A robot's cable bundle rises through the open middle of its turning turret and twists there by half a turn each way. Above the opening something must hold it, so that the twist stays below. Datum: the turning axis, and the top of the turret's floor.

- The floor has an opening of 222 mm radius. A cast tab reaches into it from the rear, as far as 166 mm from the axis.
- The tab has two M8 threads, 188 mm behind the axis and 16 mm to either side.
- The bundle is to be tied upright, its middle 39 mm behind the axis and 222 mm above the floor.
- It pulls sideways with up to 50 N.
- Ties must not slip off upward, and no edge may cut a cable.
- Needed: 150 a year.

The screws are 149 mm behind the bundle, so the holder has to reach over the opening and then rise. One angle of 4 mm sheet does both: a foot 60 mm wide runs forward from the tab and turns up into a leg. The leg's front face stands 56 mm behind the axis, which leaves 17 mm to the bundle's middle.

The pull gives 50 N × 222 mm = 11 N m. At the two 9 mm screw holes 42 mm of width remains, and the stress is about 100 MPa. S235 bears that.

Near the top the leg narrows to 20 mm for the ties, from 198 to 250 mm above the floor. Above that it widens to 32 mm, so a tie can't slide off. The part is laser-cut with one bend, tumbled to take the edges off, and zinc-plated.

The model, in build123d:

```python
"""Turret post."""

from collections import namedtuple
from math import acos, copysign, sin, tan
from build123d import *

TURRET_FLOOR = 528
METRIC = {3: (0.5, 3.4, 5.5, 2.5), 4: (0.7, 4.5, 7, 3), 5: (0.8, 5.5, 8.5, 4), 6: (1, 6.6, 10, 5), 8: (1.25, 9, 13, 6), 10: (1.5, 11, 16, 8),
          12: (1.75, 13.5, 18, 10), 16: (2, 17.5, 24, 14), 20: (2.5, 22, 30, 17)}
Y = Vector(0, 1, 0)


def level(z):
    return Plane.XY.offset(z)


def outline(corners):
    """A face from corners (x, y) or (x, y, radius)."""
    points, stops = [Vector(c[0], c[1]) for c in corners], []
    for k, p in enumerate(points):
        a, b = (points[k - 1] - p).normalized(), (points[(k + 1) % len(points)] - p).normalized()
        r, half = corners[k][2] if len(corners[k]) > 2 else 0, acos(max(-1, min(1, a.dot(b)))) / 2
        stops.append((p + a * (r / tan(half)), p + (a + b).normalized() * (r / sin(half) - r), p + b * (r / tan(half))) if r else (p,))
    edges = []
    for here, there in zip(stops, stops[1:] + stops[:1]):
        if len(here) > 1:
            edges.append(Edge.make_three_point_arc(*here))
        if (here[-1] - there[0]).length > 1e-6:
            edges.append(Edge.make_line(here[-1], there[0]))
    return Face(Wire(edges))


def disc(r, x=0, y=0):
    return Face(Wire.make_circle(r, Plane((x, y, 0))))


def oblong(x0, x1, y0, y1, r=0):
    return outline([(x0, y0, r), (x1, y0, r), (x1, y1, r), (x0, y1, r)])


def pierced(face, *windows):
    return Face(face.outer_wire(), [w.outer_wire() for w in windows])


def discs(d, points):
    return [disc(d / 2, x, y) for x, y in points]


def prism(face, plane, start, end, edge=0, draft=0):
    """The face stands at start along the plane's normal, tapers by the draft toward end, and is rounded there."""
    way = plane.z_dir * copysign(1, end - start)
    foot = plane.offset(start) * face
    foot = foot if foot.normal_at().dot(way) > 0 else -foot
    body = Solid.extrude_taper(foot, way * abs(end - start), draft) if draft else Solid.extrude(foot, way * abs(end - start))
    return body.fillet(edge, max(body.faces(), key=lambda f: f.center().dot(way)).edges()) if edge else body


def upright(face, z0, z1, edge=0, draft=0):
    return prism(face, Plane.XY, z0, z1, edge, draft)


Screws = namedtuple("Screws", "plane points d long grip head", defaults=["Screw"])
Sheet = namedtuple("Sheet", "thick face flanges", defaults=[()])
Flange = namedtuple("Flange", "at heading wide angle radius face flanges", defaults=[()])


def folded(thick, face, flanges, frame=Location()):
    """A flat face with its flanges. Each starts from an edge at "at", bends up by its angle, and goes on along its own face's x."""
    solids = [upright(face, 0, thick).moved(frame)] if face else []
    for flange in flanges:
        edge = frame * Pos(*flange.at) * Rot(0, 0, flange.heading)
        axis_z = thick + flange.radius if flange.angle > 0 else -flange.radius
        section = Plane.YZ * oblong(-flange.wide / 2, flange.wide / 2, 0, thick)
        solids.append(Solid.revolve(section, abs(flange.angle), Axis((0, 0, axis_z), -Y * copysign(1, flange.angle))).moved(edge))
        solids += folded(thick, flange.face, flange.flanges, edge * Pos(0, 0, axis_z) * Rot(0, -flange.angle, 0) * Pos(0, 0, -axis_z))
    return solids


def harness_post(high, holes, foot, angle=90):
    """An angle of 4 mm sheet, whose upright leg ends in a tongue for cable ties. The bend starts at the origin, and the foot lies toward -x."""
    tongue = outline([(0, -30), (high - 70, -30), (high - 60, -10, 4), (high - 8, -10), (high - 8, -16), (high, -16), (high, 16), (high - 8, 16), (high - 8, 10), (high - 60, 10, 4), (high - 70, 30), (0, 30)])
    return Sheet(4, pierced(outline([(0, -30), (0, 30), (-foot, 30, 6), (-foot, -30, 6)]), *holes), [Flange((0, 0), 0, 60, angle, 4, tongue)])


TAB_OUT = 188
TURRET_POST_SCREWS = Screws(level(TURRET_FLOOR + 4), [(-TAB_OUT, -16), (-TAB_OUT, 16)], 8, 20, 4)
TURRET_POST_X = -64
TURRET_POST = harness_post(250, discs(METRIC[8][1], [(x - TURRET_POST_X, y) for x, y in TURRET_POST_SCREWS.points]), TAB_OUT + TURRET_POST_X + 14)

with BuildPart() as post:
    add(folded(*TURRET_POST))

result = post.part
```
